- First gear of a small door drive: passes a motor's torque to a gear beside it.
- Datum: the motor's mounting face, on its shaft.
- Motor shaft: 6 mm, ending 17 mm out, with a flat from 3.1 mm out to its end, 5.5 mm over the flat. The motor's pilot stands out 2.5 mm, and four screw heads, 12.8 to 18.3 mm from the axis, stand out 4.9 mm. A push-on clip, 15 mm across, must fit on the shaft outside the gear.
- Mating gear: acetal, module 1, 40 teeth, 20 degrees, axis 40 mm away. Its teeth lie from 6.2 to 13.2 mm. The ratio is 1:1, with 0.3 mm of backlash in the pair.
- Torque: 0.25 N m at most, either way, at 100 rpm. A few seconds per delivery, no lubricant.
- 3,000 a year.

The ratio and spacing fix 40 teeth of module 1. At 0.25 N m the teeth carry 0.25 / 0.020 = 12.5 N. Over a 7 mm face that is about 5 N/mm² at the root, so plastic is enough. I choose nylon, because it runs dry against acetal, and mould it.

The gear is 9.8 mm long and sits from 3.4 to 13.2 mm, clear of the motor's pilot, with its teeth in line with the mating ones. Only the hub reaches back past 6.2 mm, so the screw heads stay clear. Nearly 4 mm of shaft remains outside it for the clip.

Behind the 3 mm web it is hollow between rim and hub, which avoids a thick lump that would shrink and distort the teeth. The hub is 12.4 mm across.

The bore is moulded small and then broached to a D of 5.92 mm, with its flat 2.47 mm from the axis. On the 6 mm shaft, whose flat lies at 2.5 mm, that is a press fit without play when the door reverses.

The model, in build123d:

```python
"""Motor gear. z = 0 is its end toward the motor, 3.4 mm out from the motor's mounting face; z points away from the motor."""

import math
from build123d import *

DRAFT = math.tan(math.radians(0.6))
MODULE = 1
BACKLASH = 0.3
GEAR_TEETH = 40
GEAR_L = 9.8
MOTOR_BORE, MOTOR_FLAT = 5.92, 2.47  # presses on a 6 mm motor shaft, 5.5 over its flat
LOW = (Align.CENTER, Align.CENTER, Align.MIN)


def level(z):
    return Plane.XY.offset(z)


def bosses(plane, points, d, length):
    """Drafted bosses, d across at their seat on the plane."""
    with Locations(*[plane.location * Pos(*p) for p in points]):
        Cone(d / 2, d / 2 + 1.5 * DRAFT * length, length, align=LOW)


def gear_outline(teeth, z):
    """Involute teeth of 20 degrees, with a gap on +x."""
    pitch_r = MODULE * teeth / 2
    base_r, root_r, tip_r = pitch_r * math.cos(math.radians(20)), pitch_r - 1.25 * MODULE, pitch_r + MODULE
    involute = lambda r: math.sqrt(max((r / base_r) ** 2 - 1, 0)) - math.acos(min(base_r / r, 1))
    half = lambda r: (math.pi * MODULE - BACKLASH) / (4 * pitch_r) + involute(pitch_r) - involute(r)
    point = lambda k, side, r: (r * math.cos(a := (k + 0.5) * math.tau / teeth + side * half(r)), r * math.sin(a))
    with BuildSketch(level(z)) as outline:
        with BuildLine():
            for k in range(teeth):
                ThreePointArc(*[point(k, -1, r) for r in (root_r, pitch_r, tip_r)])
                Line(point(k, -1, tip_r), point(k, 1, tip_r))
                ThreePointArc(*[point(k, 1, r) for r in (tip_r, pitch_r, root_r)])
                Line(point(k, 1, root_r), point(k + 1, -1, root_r))
        make_face()
    return outline.sketch


def gear_body():
    """Toothed rim, web and hub."""
    with BuildPart() as part:
        extrude(gear_outline(GEAR_TEETH, GEAR_L - 7), amount=7)
        Cone(16.5, 16.3, GEAR_L - 3, align=LOW, mode=Mode.SUBTRACT)
        bosses(Plane.XY, [(0, 0)], 12.4, GEAR_L - 3)
    return part.part


def motor_gear_moulding():
    with BuildPart() as part:
        add(gear_body())
        Cone(2.4, 2.3, GEAR_L, align=LOW, mode=Mode.SUBTRACT)
    return part.part


with BuildPart() as part:
    add(motor_gear_moulding())
    with BuildSketch():
        Circle(MOTOR_BORE / 2)
        with Locations((0, MOTOR_FLAT + 1)):
            Rectangle(MOTOR_BORE, 2, mode=Mode.SUBTRACT)
    extrude(amount=GEAR_L, mode=Mode.SUBTRACT)

result = part.part
```
